A driver climbs into a small electric bus over a step made of 2 mm steel sheet, and this piece keeps the sheet from sagging near its outer edge. The sheet lies on two parallel steel cross tubes, 70 mm high and rounded to 4.5 mm at the corners, whose facing sides are 533.5 mm apart. Measured from the vehicle's centreline, the support should meet the front tube at 536.5 mm and the rear one at 679.5 mm, because the step widens toward the rear. Its top must be level with the tubes' tops, and it may hang no lower than they do. Count on 1,500 N from a driver stepping down hard at mid-length, and on road spray; we need 200 a year.

The bar has to span 533.5 mm while moving 143 mm sideways, which is a skew of 15 degrees and a length of 552 mm on its centreline. I use 40 x 40 x 2 square tube in S235. It welds to the cross tubes and the sheet, and its flat top gives the sheet a 34 mm seat.

Taken as simply supported, 1,500 N in the middle gives 1,500 x 552 / 4 = 207 N m. The section modulus is about 3,540 mm³, so the stress is 58 MPa, a quarter of yield. At 40 mm high it stays well inside the 70 mm of the cross tubes.

Both ends are sawn at 15 degrees, parallel to each other, so that each lies flat on its tube below the rounded corner, and the weld there has no gap to fill. Along the bar's top wall the corner leaves a groove, 0.8 mm wide at the bottom and 4.5 mm at the top. It is filled with weld and ground flush before the sheet goes on. Two saw cuts make the whole piece. It is powder-coated with the frame after welding.

The model, in FreeCAD:

```python
"""Step bar. x runs along the bar and z up. The origin is the bar's middle: 608 from the vehicle's centreline, halfway between the cross tubes and 20 below their tops."""

import math
import FreeCAD as App
import Part
from FreeCAD import Vector

RAIL = (50, 70, 3)
BAR = (40, 40, 2)
FIREWALL_Y = 150
FIREWALL_T = 1.5
FRAME_FRONT = FIREWALL_Y + FIREWALL_T
STEP_Y = 760
STEP_BAR_SKEW = 15


def cos(degrees):
    return math.cos(math.radians(degrees))


def tan(degrees):
    return math.tan(math.radians(degrees))


def rounded_bar(w, h, r, start, end):
    """A solid bar along X, its four long edges rounded."""
    bar = Part.makeBox(end - start, w, h, Vector(start, -w / 2, -h / 2))
    long_edges = [e for e in bar.Edges if e.BoundBox.XLength > (end - start) / 2]
    return bar.makeFillet(r, long_edges)


def box_tube(size, start, end):
    """Cold-formed hollow section along X, corner radius 1.5 x wall; the width lies level."""
    w, h, wall = size
    outer = rounded_bar(w, h, 1.5 * wall, start, end)
    inner = rounded_bar(w - 2 * wall, h - 2 * wall, wall / 2, start - 1, end + 1)
    return outer.cut(inner)


STEP_BAR_ENDS = (FRAME_FRONT + RAIL[0], STEP_Y - RAIL[0] / 2)
STEP_BAR_L = (STEP_BAR_ENDS[1] - STEP_BAR_ENDS[0]) / cos(STEP_BAR_SKEW)

tube = box_tube(BAR, -STEP_BAR_L / 2 - 20, STEP_BAR_L / 2 + 20)

# both ends are cut parallel, at the skew
y, z = BAR[0], BAR[1]
dx = y * tan(STEP_BAR_SKEW)
corners = [
    Vector(-STEP_BAR_L / 2 - dx, -y, -z),
    Vector(STEP_BAR_L / 2 - dx, -y, -z),
    Vector(STEP_BAR_L / 2 + dx, y, -z),
    Vector(-STEP_BAR_L / 2 + dx, y, -z),
]
between_ends = Part.Face(Part.makePolygon(corners + corners[:1])).extrude(Vector(0, 0, 2 * z))

result = tube.common(between_ends)
Part.show(result)
```
